This part holds a belt roller on an engine and lets a fitter swing it into the belt before locking it.

Datum: roller axis; z = 0 on the engine face at the clamp bolt; +x toward the pivot bolt.

- M8 pivot bolt at x = 52.5, on an engine face at z = −3.
- M8 clamp bolt 57.5 mm from the pivot, free to stand anywhere from 119° to 133° about it (from +x toward +y).
- Roller stud on the axis: 12.2 mm soft tail, 23 mm collar above. Held for good; nothing below z = 0.
- Roller flange: 69.5 mm across, underside at z = 5.6. Keep 1 mm clear.
- A spring pushes at (27, −27, 26), outward along −30°. Allow 150 N.
- Belt load: 500 N at z = 19.3, toward +50°.
- Belt dust, −30 to 120 °C.
- 200,000 a year.

The two engine faces differ by 3 mm and the spring needs an upright surface, so one bent plate can do it all. It is S235 from a progressive die, zinc plated.

- **Thickness, 4 mm:** the spring tab is 10 mm wide. A 150 N push 24 mm above the arm's mid-plane gives 3,600 / 26.7 = 135 MPa, or 175 MPa inside the bend. A 3 mm arm would see 245 MPa, past yield.
- **Joggle:** it drops the pivot lobe 3 mm, so both bolts clamp flat.
- **Slot:** 10 mm wide, centred on the pivot. It runs from 120°, where bolt play gives the last degree, to 140°, beyond the range asked for.
- **Stud hole:** 12.2 mm, with a 90° countersink of 16.5 mm below. The tail spreads into it, above z = 0.
- **Clearance:** 1.6 mm from flange to plate and 1.2 mm at the tab's 4 mm bend.

Bending under belt load needs a test.

CAD program (CadQuery, mm):

```python
"""Bracket."""

from math import cos, radians, sin
import cadquery as cq

PLATE_T = 4
EDGE_R = 0.4
PIVOT, PIVOT_D, LOBE_R = 52.5, 9.5, 14  # clears the engine's M8 pivot bolt
SHOULDER_X, SHOULDER_Y = 51, 21
SLOT_R, SLOT_W, SLOT_FROM, SLOT_SWING = 57.5, 10, 120, 20  # about the pivot, for the engine's M8 clamp bolt
RIM_R, RIM_FROM, RIM_TO = 68, 91.5, 139  # the ear's edge, also about the pivot
EAR_R, BACK_R = 11, 25
WAIST_X, WAIST_Y, WAIST_R = 31, 39, 15
CORNER_R, NOTCH_R = 2, 3
JOG, JOG_X, JOG_ANGLE, JOG_R = 3, 33.5, 25, 4
ARM_ANGLE, ARM_Y = -30, -15
TAB_W, TAB_X, TAB_H, TAB_R = 10, 37, 31, 4  # the engine's spring bears on the tab
HUB_R, HUB_X, HUB_Y, ARM_X = 18, -16.5, -21, 20  # outline under the wheel
RIVET_D, SINK_D = 12.2, 16.5
JOG_SLOPE = (JOG - (2 * JOG_R + PLATE_T) * (1 - cos(radians(JOG_ANGLE)))) / sin(radians(JOG_ANGLE))
JOG_END = JOG_X + (2 * JOG_R + PLATE_T) * sin(radians(JOG_ANGLE)) + JOG_SLOPE * cos(radians(JOG_ANGLE))
TAB_ROOT = TAB_X - TAB_R


def polar(r, angle, x=0, y=0):
    return (x + r * cos(radians(angle)), y + r * sin(radians(angle)))


def on_arm(x, y):
    c, s = cos(radians(ARM_ANGLE)), sin(radians(ARM_ANGLE))
    return (x * c - y * s, x * s + y * c)


def round_corners(plate, *corners):
    for (x, y), radius in corners:
        plate = plate.edges(cq.selectors.NearestToPointSelector((x, y, PLATE_T / 2))).fillet(radius)
    return plate


def flat_plate():
    """The flat part of the bracket under the wheel, with the slotted ear and the root of the arm."""
    arm_y = ARM_Y + TAB_W
    notch = on_arm((LOBE_R + arm_y * cos(radians(ARM_ANGLE))) / sin(radians(-ARM_ANGLE)), arm_y)
    hub, ear, back = on_arm(HUB_X, HUB_Y), polar(RIM_R, RIM_FROM, PIVOT), polar(RIM_R, RIM_TO, PIVOT)
    nook, waist = (WAIST_X, SHOULDER_Y), (WAIST_X, WAIST_Y)
    plate = (
        cq.Workplane("XY")
        .polyline([back, hub, on_arm(ARM_X, ARM_Y), on_arm(TAB_ROOT, ARM_Y), on_arm(TAB_ROOT, arm_y), notch,
                   (JOG_X, -LOBE_R), (JOG_X, SHOULDER_Y), nook, waist, ear])
        .threePointArc(polar(RIM_R, (RIM_FROM + RIM_TO) / 2, PIVOT), back)
        .close()
        .extrude(PLATE_T)
    )
    return round_corners(plate, (hub, HUB_R), (on_arm(ARM_X, ARM_Y), NOTCH_R), (notch, NOTCH_R), (nook, CORNER_R),
                         (waist, WAIST_R), (ear, EAR_R), (back, BACK_R))


def pivot_lobe():
    """The pivot lobe beyond the joggle, with its shoulder."""
    lobe = (
        cq.Workplane("XY")
        .moveTo(PIVOT, -LOBE_R)
        .threePointArc((PIVOT + LOBE_R, 0), (PIVOT, LOBE_R))
        .lineTo(SHOULDER_X, SHOULDER_Y)
        .lineTo(JOG_END, SHOULDER_Y)
        .lineTo(JOG_END, -LOBE_R)
        .close()
        .extrude(PLATE_T)
    )
    lobe = round_corners(lobe, ((SHOULDER_X, SHOULDER_Y), CORNER_R), ((PIVOT, LOBE_R), CORNER_R))
    return lobe.translate((0, 0, -JOG))


def clamp_slot():
    inner, outer = SLOT_R - SLOT_W / 2, SLOT_R + SLOT_W / 2
    middle, end = SLOT_FROM + SLOT_SWING / 2, SLOT_FROM + SLOT_SWING
    return (
        cq.Workplane("XY")
        .moveTo(*polar(inner, SLOT_FROM, PIVOT))
        .threePointArc(polar(inner, middle, PIVOT), polar(inner, end, PIVOT))
        .threePointArc(polar(SLOT_W / 2, end + 90, *polar(SLOT_R, end, PIVOT)), polar(outer, end, PIVOT))
        .threePointArc(polar(outer, middle, PIVOT), polar(outer, SLOT_FROM, PIVOT))
        .threePointArc(polar(SLOT_W / 2, SLOT_FROM - 90, *polar(SLOT_R, SLOT_FROM, PIVOT)),
                       polar(inner, SLOT_FROM, PIVOT))
        .close()
        .extrude(PLATE_T, both=True)
    )


# joggle down to the pivot lobe
crest = (JOG_X, -JOG_R)  # bend centres
foot = (JOG_END, JOG_R + PLATE_T - JOG)
joggle = (
    cq.Workplane("XZ", origin=(0, -LOBE_R, 0))
    .moveTo(JOG_X, 0)
    .lineTo(JOG_X, PLATE_T)
    .threePointArc(polar(JOG_R + PLATE_T, 90 - JOG_ANGLE / 2, *crest), polar(JOG_R + PLATE_T, 90 - JOG_ANGLE, *crest))
    .lineTo(*polar(JOG_R, 270 - JOG_ANGLE, *foot))
    .threePointArc(polar(JOG_R, 270 - JOG_ANGLE / 2, *foot), (JOG_END, PLATE_T - JOG))
    .lineTo(JOG_END, -JOG)
    .threePointArc(polar(JOG_R + PLATE_T, 270 - JOG_ANGLE / 2, *foot), polar(JOG_R + PLATE_T, 270 - JOG_ANGLE, *foot))
    .lineTo(*polar(JOG_R, 90 - JOG_ANGLE, *crest))
    .threePointArc(polar(JOG_R, 90 - JOG_ANGLE / 2, *crest), (JOG_X, 0))
    .close()
    .extrude(-(LOBE_R + SHOULDER_Y))
)

# spring tab
bend = (TAB_ROOT, TAB_R + PLATE_T)
tab = (
    cq.Workplane("XZ", origin=(0, ARM_Y, 0))
    .moveTo(TAB_ROOT, 0)
    .threePointArc(polar(TAB_R + PLATE_T, -45, *bend), (TAB_X + PLATE_T, TAB_R + PLATE_T))
    .lineTo(TAB_X + PLATE_T, TAB_H)
    .lineTo(TAB_X, TAB_H)
    .lineTo(TAB_X, TAB_R + PLATE_T)
    .threePointArc(polar(TAB_R, -45, *bend), (TAB_ROOT, PLATE_T))
    .close()
    .extrude(-TAB_W)
    .faces(">Z")
    .edges("|X")
    .fillet(CORNER_R)
    .rotate((0, 0, 0), (0, 0, 1), ARM_ANGLE)
)

bracket = flat_plate().union(joggle).union(pivot_lobe()).union(tab)

# rounded edge, from the tab's outer face along the underside
tab_tip = (*on_arm(TAB_X + PLATE_T, ARM_Y + TAB_W / 2), TAB_H)
bracket = bracket.edges(cq.selectors.NearestToPointSelector(tab_tip)).fillet(EDGE_R)

# bolt holes, and the rivet hole sunk from below
bracket = (
    bracket.cut(clamp_slot())
    .copyWorkplane(cq.Workplane("XY", origin=(0, 0, PLATE_T)))
    .pushPoints([(PIVOT, 0)])
    .hole(PIVOT_D)
    .copyWorkplane(cq.Workplane("YX"))
    .pushPoints([(0, 0)])
    .cskHole(RIVET_D, SINK_D, 90)
)

result = bracket
```
